Tweezers for thin 76.2 mm wafers need an upper arm that presses the wafer's front near the rim and springs open again. The datum is the front edge of the lower arm's 12 mm wide support: x runs toward the tail, and z = 0 is the plane where the two tails meet.

Requirements:
- Lie flat on the lower tail from x = 111 to 125. The permanent joint, 4 mm across at x = 120, softens metal 2 mm around it.
- At rest, the pressing faces start at x = 4.2, z = 2.7 and slope down toward the tail at 17.5°. Nothing else may touch the wafer.
- Pass ahead of the lower arm's rim stop at x = 9.1 while closing.
- Close by turning 2.5° under less than 2 N at x = 68.
- Carry 5 N there with 1.2 N back from the wafer; survive a 70 N pinch, with about 8 N at the pressing faces.
- Shed water and solvents; stand 200 °C; not be magnetic.
- Yearly need: 3,000.

Two demands pull apart here: the arm must close under 2 N, yet stay straight between fingertip and wafer. I start from 1.52 mm quarter-hard 316L sheet, laser cut, and mill it from the outer face only. The grip keeps full thickness, and a leaf 0.55 mm thick and about 8 mm wide bends. The 5 N pinch puts 213 MPa in the leaf's root, against a yield of 515. The tail is 0.75 mm thick where the joint softens it.

At the front, the 0.5 mm head drops 3.8 mm overall to feet 2.5 mm long, which holds the rest of the head off the wafer. Three round-ended gaps of 1.8 mm leave four fingers 1.65 mm wide, so liquid runs out between them. The toes' upper edges and corners are bevelled 0.2 mm.

The neck is 2.9 mm wide and 0.92 mm thick at its weakest. With 8 N at the feet it sees roughly 340 MPa, so the hard pinch should leave no bend, but I want that tested.

The part in CadQuery (millimetres):

```python
"""Finger arm."""

import cadquery as cq
from math import cos, radians, sin, tan

LENGTH = 125
JAW_W = 12
SHOULDER_X = 13
CREST_X = 33.5  # the shank thins from here to the head
HIP_X = 88  # the grip thins from here to the spring leaf
LEAF_X = 102
ROOT_X = 111  # the leaves bear on each other here, and thicken toward the weld
SPREAD = 3.7  # degrees of spring set in each arm; under a hard pinch the grips meet and spare leaves and necks
SET_X, SET_R = 108, 80  # the bend that opens the arm; both bends are short enough to take a lasting set
BOW_X, BOW_R = 25, 150  # the bend back, so that the heads lie parallel
WELD_X, WELD_D = 120, 4  # the spot weld's nugget, dressed flush
WELD_HEAT = 2  # the ring that the weld softens
LAND_X = WELD_X - WELD_D / 2 - WELD_HEAT  # all softened metal lies in the thick tail behind here
GRIP_T = 1.52  # 16 gauge sheet, as rolled
TAIL_T = 0.75  # thicker than the leaf, to carry the weld
LEAF_T = 0.55
JAW_T = 0.5
EDGE_BEVEL = 0.7
GROOVES = 40  # the same on the lower arm's underside
GROOVE_X = 48
GROOVE_PITCH = 1
GROOVE_DEPTH = 0.3
NECK = (23.5, 1.45)
SHANK = (GROOVE_X, 3.5)
HIP = (HIP_X, 4.2)
TAIL = (WELD_X, 4.6)
CORNER_R = 0.8  # shoulders
BEND_R = JAW_T
WALL_LEAN = 12
FEET_X = 4.3
FEET_LENGTH = 2.5
FEET_TILT = 17.5  # at rest 3.5 steeper than the lower arm's support, to lie flat on the wafer in a working pinch
FEET_DROP = 3.8
FINGERS = 4
GAP_W = 1.8
GAP_H = 1.4  # above the feet
FINGER_PITCH = (JAW_W + GAP_W) / FINGERS
FINGER_W = FINGER_PITCH - GAP_W
TOE_BEVEL = 0.2  # upper edge and corners
SLOPE = tan(radians(SPREAD))
HEAD_Z = (SET_X - BOW_X) * SLOPE


def above(x, lift):
    """The point at x, seen from the side, that lies lift above the straight runs of an arm's inner face."""
    return x, min(max(SET_X - x, 0) * SLOPE, HEAD_Z) + lift


def rounded(path, points, radii):
    """Draw on from the first point, where the path stands, to the last, rounding the corners between."""
    for before, corner, after, radius in zip(points, points[1:], points[2:], radii):
        corner = cq.Vector(*corner)
        back = (cq.Vector(*before) - corner).normalized()
        onward = (cq.Vector(*after) - corner).normalized()
        half = back.getAngle(onward) / 2
        start = corner + back * (radius / tan(half))
        middle = corner + (back + onward).normalized() * (radius / sin(half) - radius)
        end = corner + onward * (radius / tan(half))
        path = path.lineTo(start.x, start.y).threePointArc((middle.x, middle.y), (end.x, end.y))
    return path.lineTo(*points[-1])


def outline(front_x):
    """An arm seen from above, cut square at front_x."""
    neck, shank = cq.Vector(*NECK), cq.Vector(*SHANK)
    shoulder = cq.Edge.makeTangentArc(neck, neck - shank, cq.Vector(SHOULDER_X, JAW_W / 2)).positionAt(0.5)
    return (
        cq.Workplane("XY")
        .moveTo(front_x, JAW_W / 2)
        .lineTo(SHOULDER_X, JAW_W / 2)
        .threePointArc((shoulder.x, shoulder.y), NECK)
        .lineTo(*SHANK)
        .tangentArcPoint(HIP, relative=False)
        .tangentArcPoint(TAIL, relative=False)
        .tangentArcPoint((TAIL[0], -TAIL[1]), relative=False)
        .tangentArcPoint((HIP[0], -HIP[1]), relative=False)
        .tangentArcPoint((SHANK[0], -SHANK[1]), relative=False)
        .lineTo(NECK[0], -NECK[1])
        .tangentArcPoint((SHOULDER_X, -JAW_W / 2), relative=False)
        .lineTo(front_x, -JAW_W / 2)
        .close()
    )


def band(thickness, end=LENGTH + 1):
    """An arm of one thickness, seen from the side."""
    inner = [above(x, 0) for x in (end, SET_X, BOW_X, SHOULDER_X)]
    outer = [above(x, thickness) for x in (SHOULDER_X, BOW_X, SET_X, end)]
    side = rounded(cq.Workplane("XZ").moveTo(*inner[0]), inner, (SET_R, BOW_R))
    return rounded(side.lineTo(*outer[0]), outer, (BOW_R, SET_R)).close()


def leaf_relief(end=LENGTH + 1):
    """Where the outer face falls away from the grip to the spring leaf and tail, seen from the side."""
    leaf = [above(x, LEAF_T) for x in (ROOT_X, SET_X, LEAF_X)]
    return (
        rounded(cq.Workplane("XZ").moveTo(*leaf[0]), leaf, (SET_R,))
        .tangentArcPoint(above(HIP_X, GRIP_T), relative=False)
        .lineTo(end, HEAD_Z)
        .lineTo(end, TAIL_T)
        .lineTo(LAND_X, TAIL_T)
        .close()
    )


def head_relief():
    """The taper to the head, seen from the side."""
    bow_t = JAW_T + (GRIP_T - JAW_T) * (BOW_X - SHOULDER_X) / (CREST_X - SHOULDER_X)
    taper = [above(SHOULDER_X, JAW_T), above(BOW_X, bow_t), above(CREST_X, GRIP_T)]
    return (
        rounded(cq.Workplane("XZ").moveTo(*taper[0]), taper, (BOW_R,))
        .lineTo(taper[0][0], taper[0][1] + HEAD_Z)
        .close()
    )


def handle():
    """Tail to shoulders, with the bevelled face up and as yet without ribs."""
    arm = band(GRIP_T).extrude(JAW_W, both=True).intersect(outline(0).extrude(JAW_W, both=True))
    return (
        arm.faces()
        .filter(lambda face: face.normalAt().z > 0.9)
        .edges()
        .filter(lambda edge: abs(edge.Center().y) > 1)
        .chamfer(EDGE_BEVEL)
        .cut(leaf_relief().extrude(JAW_W, both=True))
        .cut(head_relief().extrude(JAW_W, both=True))
    )


def sole_plane():
    """The upper face of the feet: origin at the toe, x toward the heel."""
    tilt = radians(FEET_TILT)
    bend_z = HEAD_Z + JAW_T - FEET_DROP + JAW_T + BEND_R
    toe_z = bend_z - BEND_R * cos(tilt) + (FEET_LENGTH - BEND_R) * sin(tilt)
    return cq.Plane(origin=(FEET_X, 0, toe_z), xDir=(cos(tilt), 0, -sin(tilt)), normal=(sin(tilt), 0, cos(tilt)))


def jaw_line(depth):
    """The jaw at a depth below its upper face, seen from the side: toe, heel, knee, shoulder."""
    sole, head_z = sole_plane(), HEAD_Z + JAW_T - depth
    heel_at = FEET_LENGTH - BEND_R + (BEND_R + depth) * tan(radians(90 - WALL_LEAN + FEET_TILT) / 2)
    toe, heel = (sole.toWorldCoords((x, 0, -depth)) for x in (0, heel_at))
    knee_x = heel.x + (head_z - heel.z) * tan(radians(WALL_LEAN))
    return [(toe.x, toe.z), (heel.x, heel.z), (knee_x, head_z), (SHOULDER_X, head_z)]


def jaw_side():
    """A head and its jaw, seen from the side."""
    upper, under = jaw_line(0), jaw_line(JAW_T)[::-1]
    radii = (BEND_R, BEND_R + JAW_T)
    side = rounded(cq.Workplane("XZ").moveTo(*upper[0]), upper, radii)
    return rounded(side.lineTo(*under[0]), under, radii).close()


def finger_gaps():
    """The room between the fingers, through the feet and the wall behind them."""
    sole = sole_plane()
    return (
        cq.Workplane(cq.Plane(origin=sole.origin, xDir=sole.yDir, normal=sole.xDir))
        .rarray(FINGER_PITCH, 1, FINGERS - 1, 1)
        .slot2D(2 * GAP_H, GAP_W, 90)
        .extrude(FEET_LENGTH + 2 * JAW_T, both=True)
    )


def toe_corners():
    """What is cut off both corners of each toe."""
    middles = [(i - (FINGERS - 1) / 2) * FINGER_PITCH for i in range(FINGERS)]
    return (
        cq.Workplane(sole_plane())
        .pushPoints([(0, y + side * FINGER_W / 2) for y in middles for side in (-1, 1)])
        .polygon(4, 2 * TOE_BEVEL)
        .extrude(2 * JAW_T, both=True)
    )


def grooves():
    """V grooves between the ribs."""
    x, z = above(GROOVE_X, GRIP_T)
    return (
        cq.Workplane(cq.Plane(origin=(x, 0, z), xDir=(1, 0, -SLOPE), normal=(0, -1, 0)))
        .pushPoints([(i * GROOVE_PITCH, 0) for i in range(GROOVES)])
        .polygon(4, 2 * GROOVE_DEPTH)
        .extrude(JAW_W, both=True)
    )


def plain_arm():
    """A ribbed handle with its head and a square jaw."""
    return (
        handle()
        .union(jaw_side().extrude(JAW_W / 2, both=True))
        .edges("|Z")
        .edges("<X")
        .fillet(CORNER_R)
        .cut(grooves())
    )


result = (
    plain_arm()
    .edges(cq.selectors.NearestToPointSelector(sole_plane().origin.toTuple()))
    .chamfer(TOE_BEVEL)
    .cut(finger_gaps())
    .cut(toe_corners())
)
```
